- One link of an insulating switch shaft; turns a pole's blades through 90 degrees. Datum: shaft axis and the pole's middle, forward positive.
- Blade pack, pushed in from the front: 11.2 mm wide for 23.6 mm of its length, wider beyond; 5.5 mm to each side of the middle. Rivet heads 3.2 mm wide add 0.8 mm.
- The next link enters from the front up to 5.5 mm, with a 21.5 mm journal and six keyways 3.05 mm wide, at 60, 90 and 120 degrees from the blades and opposite.
- At the back this link plugs in the same way into one whose middle is 37.5 mm behind; that link's front edge is at -24.5 mm.
- Housing: 21.65 mm bearing from -24.2 to -10.8 mm; 26.6 mm bore round the part ahead of it.
- Worst torque 23 Nm, with a welded pole. 690 V between poles.
- 100,000 a year.

The link insulates and carries torque at once, so it is flame-retardant PA6 with 30% glass, injection moulded along the shaft's axis.

The front is a 26 mm drum, slotted into two prongs. The slot narrows with the draft to about 11.5 mm at its floor, 0.15 mm a side round the blades. The drum's chord there is about 23 mm, so the blades' wider ends straddle it and locate them lengthwise. A 17 mm bore clears the rivet and keeps the prongs to 4.5 mm.

The prongs carry six keys, 2.6 mm wide. At 23 Nm and 9.6 mm radius each takes 400 N, on about 2.1 x 7 mm, or 27 MPa.

Behind the drum, a 21.5 mm neck runs in the housing and ends in the matching keyways, with a chamfer to find the drum behind. It is cored to 12.5 mm for an even wall. A 3 mm floor closes the core and parts the poles.

The model, in OpenSCAD:

```openscad
// Carrier.

$fn = 96;

PITCH = 37.5;
DRAFT = 0.6;
SLOPE = tan(DRAFT);
PLAY = 0.15;  // a side, at seats
RUN = 0.3;  // at running fits
BODY_H = 36;
WEB = 3;  // wall between two poles
DRUM_D = 26;
JOURNAL_D = 21.5;
HOLLOW_D = 12.5;
FORK_D = 17;
// from the middle of a pole
PACK = 5.5;
DRUM_BACK = -10.5;
DRUM_MOUTH = 13;
FORK_FLOOR = -6.1;
FORK_R = 1.2;
// on each prong, to the next piece: they bear the 23 Nm against a welded pole
KEYS = 3;
KEY_PITCH = 30;
KEY_W = 2.6;
LEAD_IN = 0.5;
KEYWAY_W = 3.05;
KEYWAY_AT = FORK_D / 2 - RUN - PLAY;
FORK_PLAY = PLAY + SLOPE * (DRUM_MOUTH + PACK);  // at the mouth, so that the draft leaves PLAY at the floor
WAIST_W = 11.2;
HEAD_H = 0.8;
eps = 0.01;

// A round that is d across at z0 and narrows toward z1; it starts "over" before z0.
module pin(d, z0, z1, slope = SLOPE, over = 0) {
    length = abs(z1 - z0);
    wide = d / 2 + slope * over;
    narrow = d / 2 - slope * length;
    up = z1 > z0;
    translate([0, 0, up ? z0 - over : z1])
        cylinder(h = length + over, r1 = up ? wide : narrow, r2 = up ? narrow : wide);
}

// The keys or keyways of both prongs, from the radius inner outward.
// Their sides move out by slope on the way from z0 to z1.
module keys(width, inner, z0, z1, slope) {
    for (side = [0, 180], i = [0 : KEYS - 1])
        rotate(side + 90 + KEY_PITCH * (i - (KEYS - 1) / 2))
            hull()
                for (z = [z0, z1]) {
                    grow = slope * abs(z - z0);
                    translate([inner - grow, -width / 2 - grow, z - eps])
                        cube([DRUM_D / 2 - inner + 2 * grow, width + 2 * grow, eps]);
                }
}

// The slot for the blades, rounded along its floor and open at the mouth.
module slot() {
    top = DRUM_MOUTH + 2 * FORK_R;
    half = WAIST_W / 2 + FORK_PLAY;
    half_floor = half - SLOPE * (DRUM_MOUTH - FORK_FLOOR);
    half_top = half + SLOPE * (top - DRUM_MOUTH);
    rotate([90, 0, 90])
        linear_extrude(BODY_H, center = true)
            offset(r = FORK_R) offset(delta = -FORK_R)
                polygon([
                    [-half_floor, FORK_FLOOR], [half_floor, FORK_FLOOR],
                    [half_top, top], [-half_top, top]
                ]);
}

// The seat of the next journal, with the keys left standing.
module socket() {
    difference() {
        pin(JOURNAL_D, DRUM_MOUTH, PACK - RUN, over = eps);
        keys(KEY_W, KEYWAY_AT, DRUM_MOUTH + 2 * eps, PACK - RUN, SLOPE);
    }
}

// A carrier's fork: the blades lie in its slot, the next journal on the keys in its mouth.
module drum(back, floor) {
    difference() {
        pin(DRUM_D, back, DRUM_MOUTH);
        pin(FORK_D, DRUM_MOUTH, floor, over = eps);
        slot();
        socket();
        pin(JOURNAL_D - 1, DRUM_MOUTH, DRUM_MOUTH - 2 * LEAD_IN, 2, over = eps);
    }
}

// The neck that runs in a web and plugs into the drum of the pole before.
module journal(root) {
    tip = PACK - PITCH;
    tip_r = JOURNAL_D / 2 - SLOPE * (root - tip);
    difference() {
        rotate_extrude()
            polygon([
                [0, tip],
                [tip_r - LEAD_IN, tip],
                [tip_r + SLOPE * LEAD_IN, tip + LEAD_IN],
                [JOURNAL_D / 2, root],
                [JOURNAL_D / 2, root + eps],
                [0, root + eps]
            ]);
        keys(KEYWAY_W, KEYWAY_AT, tip, DRUM_MOUTH + RUN - PITCH, -SLOPE);
    }
}

floor = -PACK - HEAD_H - RUN;

difference() {
    union() {
        drum(DRUM_BACK, floor);
        journal(DRUM_BACK);
    }
    pin(HOLLOW_D, PACK - PITCH, floor - WEB, over = eps);
}
```
